This case closes a robot's elbow housing at the front and carries the turning forearm. Datum: the forearm's axis and the joint face; x forward, y left, z up.

- Housing: outline within y −102 to 198, z −133 to 157. M8 threads at (183, 115), (183, −7), (105, −59), (14, −117), (−86, −103), (−87, 117), (0, 142), (132, 142); 8 mm dowels at (185, 60), (−88, 60).
- Forearm bearings, taper roller: 125 mm outside, x 22 to 51; 140 mm, x 115 to 147. Seal 150 × 12 mm before them; the forearm's collar turns at x 163.5.
- Idler shaft at (81.71, 57.21): needle bearing 26 × 16 mm and 1 mm washer, from x 16.
- Gears: 177 mm on the forearm, up to x 8, with a 96 mm hub up to x 22; 28.5 mm on the idler shaft, up to x 10.
- Zero mark: a notch on top of the forearm, at x 173.
- Cable bracket: M6 at (−62, −103), (−22, −121), x 84. Accessories: M8 at (42, 121), (98, 121), x 60.
- Bending 3 kNm. Oil inside, up to 40 K over room temperature.
- 1,500 a year.

The case rides on the robot's elbow, so I cast it in aluminium A356, in sand, and bore it.

A broad shell covers the gears, and a round nose carries the forearm. The taper bearings stand back to back, so their loads act about 120 mm apart, and 3 kNm load each with about 25 kN. The nose is thick round both seats and cored out between them.

Aluminium grows faster than the bearings' steel. At 40 K the 125 mm bore gains 11 × 10⁻⁶ × 125 × 40 = 0.055 mm on its ring. Both bores are therefore 0.09 mm tight, and the rings go into the heated case.

Behind the 10 mm front wall the casting is hollow round the bearing bosses. Screw heads sit on seats 20 mm ahead of the joint, in scoops.

One dowel has a round hole. The other has a slot that points at the first, so it only stops the case from turning, and small errors in their distance do no harm.

CAD program (CadQuery, mm):

```python
"""Gear case. The origin lies on the elbow's axis; the brief's datum is at x 128, z 175 here."""

import math
import cadquery as cq

ELBOW_OFFSET = 175
PITCH = {6: 1, 8: 1.25}
CLEAR = {8: 9}
LEAD_IN = 0.5
CUP_TIGHT = 0.03
WARM_TIGHT = 0.09
SYNC_MARK = (12, 3, 1.5)  # notches that stand in line at each axis' zero
RUNOUT = 2  # pitches drilled past a blind thread

GEAR_MODULE, GEAR_4_TEETH, IDLER_TEETH = 1.5, 116, 17
CASE_SPLIT, CASE_FLOOR, CASE_FRONT, NOSE_END = 128, 144, 176, 290
HOUSING_SIDE = -102
HOUSING_WALL = 8
AXIS_4 = (0, ELBOW_OFFSET)
IDLER_DISTANCE = GEAR_MODULE * (GEAR_4_TEETH + IDLER_TEETH) / 2
IDLER_AT = (IDLER_DISTANCE * math.cos(math.radians(35)), ELBOW_OFFSET + IDLER_DISTANCE * math.sin(math.radians(35)))
CASE_CORNER, FACE_CORNER = 0.7 * 33, 16
CASE_OUTLINE = [(HOUSING_SIDE, 42), (20, 42), (198, 160), (198, 299), (165, 332), (-69, 332), (HOUSING_SIDE, 299)]
CASE_FACE = [(-92, 66), (14, 66), (142, 168), (142, 280), (122, 302), (-66, 302), (-92, 280)]
NOSE = [(0, 160), (118, 160), (118, 174), (104, 184, 10), (98, 230), (88, NOSE_END), (0, NOSE_END)]
CASE_SCREWS_AT = [(183, 290), (183, 168), (105, 116), (14, 58), (-86, 72), (-87, 292), (0, 317), (132, 317)]
CASE_DOWELS, DOWEL_DEPTH = [(185, 235), (-88, 235)], 14  # they guide the case before the idler shaft's rear bearing enters its bore in the housing
DOWEL_SLOT, DOWEL_CORNER = (10, 8.05), 3.5  # the second dowel only clocks the case, in a slot that points at the first
BRACKET_FACE = 212
BRACKET_SCREWS = [(-62, 72), (-22, 54)]
CASE_BOSSES, CASE_BOSS_FACE = [(42, 296), (98, 296)], 188
CASE_SEAT = CASE_SPLIT + 20
REAR_CUP, FRONT_CUP = 179, 243  # backs of the two taper roller bearings
CASE_HOLES = {  # way (1 faces +x, -1 faces -x), level, (y, z) points, diameter, depth, kind
    "rear bearing": (-1, CASE_FLOOR, [AXIS_4], 125 - WARM_TIGHT, REAR_CUP - CASE_FLOOR, "bore"),
    "idler bearing": (-1, CASE_FLOOR, [IDLER_AT], 26 - CUP_TIGHT, 17.4, "bore"),  # needle bearing and thrust washer, with end float
    "screws": (-1, CASE_SPLIT, CASE_SCREWS_AT, CLEAR[8], 23, "drill through"),
    "dowel": (-1, CASE_SPLIT, CASE_DOWELS[:1], 8, DOWEL_DEPTH, "ream"),
    "seal": (1, NOSE_END, [AXIS_4], 150, 13, "bore"),
    "front bearing": (1, NOSE_END - 13, [AXIS_4], 140 - WARM_TIGHT, NOSE_END - 13 - FRONT_CUP, "bore"),
    "seats": (1, CASE_SEAT, CASE_SCREWS_AT, 16, 4, "seat"),
    "boss seats": (1, CASE_BOSS_FACE, CASE_BOSSES, 16, 3, "seat"),
    "equipment": (1, CASE_BOSS_FACE, CASE_BOSSES, 8, 13, "tap"),
    "bracket": (1, BRACKET_FACE, BRACKET_SCREWS, 6, 13, "tap"),
}


def outline(work, points):
    """Draws a closed wire through (u, v) or (u, v, corner radius)."""
    spots = [cq.Vector(*p[:2]) for p in points]
    for k, p in enumerate(spots):
        a, b = (spots[k - 1] - p).normalized(), (spots[(k + 1) % len(spots)] - p).normalized()
        r, half = points[k][2] if len(points[k]) > 2 else 0, a.getAngle(b) / 2
        start = p + a * (r / math.tan(half))
        work = work.lineTo(start.x, start.y) if k else work.moveTo(start.x, start.y)
        if r:
            middle, end = p + (a + b).normalized() * (r / math.sin(half) - r), p + b * (r / math.tan(half))
            work = work.threePointArc((middle.x, middle.y), (end.x, end.y))
    return work.close()


def across(level):
    return cq.Workplane("YZ", origin=(level, 0, 0))


def bosses(start, end, points, d):
    """Cylinders along x at (y, z) points."""
    rod = cq.Solid.makeCylinder(d / 2, end - start)
    return across(start).pushPoints(points).eachpoint(lambda place: rod.moved(place), True)


def spun(profile, at, level=0, way=1):
    """Revolves (radius, height) points about a line along x; the height runs from that level, along way."""
    plane = cq.Plane(origin=(level, *at), xDir=(0, 1, 0), normal=(0, 0, -way))
    return outline(cq.Workplane(plane), profile).revolve(360, (0, 0, 0), (0, 1, 0))


def hole_profile(d, depth, kind):
    r = d / 2
    if kind == "seat":
        return [(0, 0), (r, 0), (r, depth), (0, depth)]
    mouth = [(0, 0), (r + LEAD_IN, 0), (r, -LEAD_IN)] if kind in ("bore", "ream") else [(0, 0), (r, 0)]
    if kind == "tap":
        core, deep = r - PITCH[d] / 2, depth + RUNOUT * PITCH[d]
        return mouth + [(r, -depth), (core, -depth), (core, -deep), (0, -deep - 0.36 * core)]
    if kind == "ream":
        return mouth + [(r, -depth), (r - 0.1, -depth), (r - 0.1, -depth - 0.6), (0, -depth - 0.6 - 0.36 * (r - 0.1))]
    return mouth + [(r, -depth), (0, -depth)]


case_outline = [(*p, CASE_CORNER) for p in CASE_OUTLINE]
case_face = [(*p, FACE_CORNER) for p in CASE_FACE]

# the gear case's part of the oil space of axes 4 to 6
gear_room = (
    outline(across(CASE_SPLIT), case_outline)
    .offset2D(-(HOUSING_WALL + 1))
    .extrude(CASE_FLOOR - CASE_SPLIT)
    .cut(bosses(CASE_SPLIT, CASE_FLOOR, CASE_SCREWS_AT + CASE_DOWELS, 28))
)

# behind the front wall, round the two bearing bosses
pocket = outline(across(CASE_FLOOR), case_face).offset2D(-6).extrude(CASE_FRONT - 10 - CASE_FLOOR)
for spots, d in (([AXIS_4], 152), ([IDLER_AT], 44), (CASE_SCREWS_AT + BRACKET_SCREWS, 58), (CASE_DOWELS, 28)):
    pocket = pocket.cut(bosses(CASE_FLOOR, CASE_FRONT, spots, d))

# casting
front = cq.Solid.makeLoft([outline(across(150), case_outline).val(), outline(across(CASE_FRONT), case_face).val()], True)
case = (
    outline(across(CASE_SPLIT), case_outline)
    .extrude(150 - CASE_SPLIT)
    .union(cq.Workplane(obj=front))
    .union(spun(NOSE, AXIS_4))
)
screw_room = [(0, CASE_SEAT + 2), (13, CASE_SEAT + 2), (21, CASE_FRONT + 1), (21, NOSE_END), (0, NOSE_END)]
for p in CASE_SCREWS_AT:
    case = case.cut(spun(screw_room, p))
case = (
    case.union(bosses(148, BRACKET_FACE, BRACKET_SCREWS, 20))
    .union(bosses(160, CASE_BOSS_FACE + 1.5, CASE_BOSSES, 24))
    .cut(gear_room)
    .cut(pocket)
    .cut(spun([(0, 140), (57, 140), (57, 188), (86, 194, 4), (84, 228, 4), (64, 234), (64, 300), (0, 300)], AXIS_4))
)
sync_mark = (
    cq.Workplane("XY", origin=(NOSE_END - 9, 0, ELBOW_OFFSET + 89 - SYNC_MARK[2]))
    .rect(*SYNC_MARK[:2])
    .extrude(SYNC_MARK[2] + 3)
    .edges("|Z")
    .fillet(1)
)
case = case.cut(sync_mark)

# machining
for way, level, points, d, depth, kind in CASE_HOLES.values():
    for p in points:
        case = case.cut(spun(hole_profile(d, depth, kind), p, level, way))
dowel_slot = (
    cq.Workplane("YZ", origin=(CASE_SPLIT, *CASE_DOWELS[1]))
    .rect(*DOWEL_SLOT)
    .extrude(DOWEL_DEPTH)
    .edges("|X")
    .fillet(DOWEL_CORNER)
)
case = case.cut(dowel_slot)

result = case
```
